Three 100 A, 600 V fuses stand side by side in a switch box. This part carries their load-end clips and wire lugs. Datum: middle pole on the clips' seating face; y runs toward the fuses, z toward the door.
- Poles at x = -48, 0 and 48.
- Clips: 22 mm wide, y = -46.5 to 5. Blind M6 inserts, hexagon 10 x 13 mm, at y = -37.5.
- Under each clip: pin head 5 x 1 mm at y = 0; spring wire 2.2 mm thick, 28 mm long, at y = -5.
- Lug ribs: 17 mm wide, y = -49.2 to -46.7, reaching z = -0.3.
- Fuse caps: 34 mm across, axis at z = 35, y = 11 to 35.
- Wires turn below y = -30.
- Earthed ledges at z = -16, M5 threads at x = ±82, y = 0.
- Between phases 25.4 mm through air, or a wall; 50.8 mm over surfaces.
- Tightening a lug may not turn its clip.
- Indoors, dry; 2,000 a year.

The clips leave 48 - 22 = 26 mm of air between phases, but the fuse caps only 14 mm, so walls must stand between the caps. I compression mould floor and walls as one piece in BMC, which insulates and can be moulded round the inserts.

- The walls are 5 mm thick at the root and 57 mm high, 5 mm past the front of the caps.
- Below y = -30 they drop to 12.5 mm, which gives the wires room to turn. The path over the surface is still 26 + 2 x 12.5 = 51 mm.
- Ribs at x = ±70, also 12.5 mm high, lengthen the path to the earthed fixing screws.
- Ribs 6 mm high stand 0.2 mm beside each clip and take the lug's torque.
- The floor is 6 mm thick. Bosses bring it to 16 mm at the inserts, which leaves 3 mm behind them.
- Pockets and 2.6 mm deep grooves let pin heads and springs lie below the clips.
- Two feet reach back to the ledges. Draft is 1°.

CAD program (CadQuery, mm):

```python
"""Fuse base."""

from math import cos, radians, sin
import cadquery as cq

M5_CLEAR = 5.5
PLAY = 0.2
DRAFT = 1
LEDGE_Y = 130
PITCH = 48
ROTOR_Y = 79
POLES, BARRIERS = (-PITCH, 0, PITCH), (-PITCH / 2, PITCH / 2)
AXIS_H = 35
FLOOR_T = 6
WALL = 4
FLOOR = ROTOR_Y + AXIS_H
RIB_T = 3.6
RIB_H = 12.5
LOAD_CLIP = -5
LOAD_BOLT = -37.5
EAR_X = 82
PEG_HEAD = (5, 1)
INSERT_L = 13
CLIP_W = 22
RING_WIRE = 2.2
RING_SUNK = RING_WIRE / 2 + PLAY
FUSE_EARS = [(-EAR_X, 0), (EAR_X, 0)]
CHUTE_W = 29
LUG_W = 17
LUG_MOUTH = 7.5
LUG_SEAT = 9
LUG_RIB = 2.5
LUG_END = -LUG_SEAT - PLAY - LUG_RIB


def cored(d, depth, bottom, z_dir=1):
    """A moulded hole, d across at its bottom."""
    return cq.Solid.makeCone(
        d / 2, d / 2 + depth * sin(radians(DRAFT)), depth, cq.Vector(*bottom), cq.Vector(0, 0, z_dir)
    )


def base_feet(ears):
    boss_h = LEDGE_Y - FLOOR - FLOOR_T
    feet = cq.Workplane(origin=(0, 0, -FLOOR_T))
    feet = (
        feet.pushPoints([(x * 0.94, y) for x, y in ears])
        .slot2D(2 * 0.06 * EAR_X + 14, 14)
        .extrude(FLOOR_T, taper=DRAFT)
    )
    for x, y in ears:
        feet = feet.union(cq.Solid.makeCone(6.2, 6.5, boss_h, cq.Vector(x, y, -FLOOR_T - boss_h)))
    for x, y in ears:
        feet = feet.cut(cored(M5_CLEAR, FLOOR_T, (x, y, -FLOOR_T)))
        feet = feet.cut(cored(M5_CLEAR, boss_h, (x, y, -FLOOR_T), -1))
    return feet


def rib(x0, y0, x1, y1, height, start=0):
    """A drafted wall, or a groove."""
    return (
        cq.Workplane(origin=((x0 + x1) / 2, (y0 + y1) / 2, start))
        .rect(x1 - x0, y1 - y0)
        .extrude(height, taper=DRAFT)
    )


def clip_seats(body, bolt, pin, springs):
    """For each pole a blind insert, a pocket where the clip traps a pin's head, and grooves for the backing springs."""
    boss_h = INSERT_L + 3 - FLOOR_T
    pocket = PEG_HEAD[1] + PLAY / 2
    for x in POLES:
        body = body.union(cq.Solid.makeCone(8.5, 9, boss_h, cq.Vector(x, bolt, -FLOOR_T - boss_h)))
        body = body.cut(cored(PEG_HEAD[0] + PLAY, pocket, (x, pin, -pocket)))
        for y in springs:
            body = body.cut(
                rib(x - CHUTE_W / 2, y - RING_SUNK, x + CHUTE_W / 2, y + RING_SUNK, -2 * RING_SUNK)
            )
        body = body.cut(make_insert().translate((x, bolt, 0)))
    return body


def hexagon(height, start):
    """10 across flats, with corners on the x axis."""
    return cq.Workplane(origin=(0, 0, start)).polygon(6, 10 / cos(radians(30))).extrude(height)


def make_insert():
    """A blind hexagon with a waist; z = 0 is the face that the clip bears on."""
    waist = cq.Workplane().circle(4.25).extrude(-INSERT_L)
    return waist.union(hexagon(5, -5)).union(hexagon(5, -INSERT_L))


w, start, end = 1.5 * PITCH + WALL / 2, -64, 22
floor = cq.Sketch().rect(2 * w, end - start).vertices().fillet(3)
p = (
    cq.Workplane(origin=(0, (start + end) / 2, -FLOOR_T))
    .placeSketch(floor)
    .extrude(FLOOR_T, taper=DRAFT)
)
for x in BARRIERS:  # high between the fuse caps, low where the wires turn
    p = p.union(rib(x - 2.5, start - 6, x + 2.5, 0, FLOOR_T + RIB_H, -FLOOR_T))
    p = p.union(rib(x - 2.5, LOAD_BOLT + LUG_MOUTH, x + 2.5, 48, FLOOR_T + AXIS_H + 22, -FLOOR_T))
for x in (4 - w, w - 4):  # creepage to the fixing screws
    p = p.union(rib(x - RIB_T / 2, start + 2, x + RIB_T / 2, end - 2, RIB_H))
p = p.union(base_feet(FUSE_EARS))
for x in POLES:
    for side in (x - CLIP_W / 2 - PLAY - RIB_T, x + CLIP_W / 2 + PLAY):  # they take the wire screw's torque
        p = p.union(rib(side, LOAD_BOLT - LUG_SEAT, side + RIB_T, LOAD_CLIP - 4, 6))
    p = p.cut(
        rib(x - LUG_W / 2 - 1, LOAD_BOLT + LUG_END - 1, x + LUG_W / 2 + 1, LOAD_BOLT - LUG_SEAT + 1, -1)
    )

result = clip_seats(p, LOAD_BOLT, 0, [LOAD_CLIP])
```
